When a toy robot's kick misses the ball, a plastic lever must be stopped softly: 43 mJ arrive at a point 13 mm from the hip axis, and the force should stay under 100 N to spare the lever. The lever lands with a flat face that covers 11 mm along its length and 6 mm across; the stop sits under it in a plastic gearbox half, in a seat that will be moulded to suit, with a wall on one side and the closing half on the other, 6.4 mm apart, and room for 12 mm of length and 6 mm of height. It must stay in its seat for the toy's life, indoors, through many kicks, and we need 100,000 a year.

Energy and force together set the travel: with 75 N at the end, ½ × 75 × s = 43 mJ gives s = 1.15 mm. A rubber block 5 mm high does this with a squeeze of about a quarter, which rubber of 60 Shore A bears again and again. Its top is 8.4 × 6 mm, so the pressure at the end is 75 / 50 = 1.5 MPa.

The block is wider at its foot, 11.4 mm, than at its top. This dovetail slides sideways into a matching seat and cannot jump out upward; the wall and the closing half keep it from sliding back. It needs no glue, which often holds badly on rubber.

The outline is the same through the whole 6 mm of thickness, so it can be die-cut from sheet, with no mould to pay for. The corners have a radius of 0.5 mm.

The model, in CadQuery:

```python
"""Buffer. Rubber, 60 Shore A. The 43 mJ of a kick that misses the ball squeeze it by a quarter, with 75 N."""

import cadquery as cq

BUFFER_TOP = 8.4
BUFFER_FOOT = 11.4
BUFFER_HIGH = 5
BUFFER_T = 6
BUFFER_CORNER = 0.5


def buffer_outline():
    return [(-BUFFER_FOOT / 2, -BUFFER_HIGH), (BUFFER_FOOT / 2, -BUFFER_HIGH), (BUFFER_TOP / 2, 0), (-BUFFER_TOP / 2, 0)]


buffer = (
    cq.Workplane("XY")
    .polyline(buffer_outline())
    .close()
    .extrude(BUFFER_T)
    .edges("|Z")
    .fillet(BUFFER_CORNER)
)

result = buffer
```
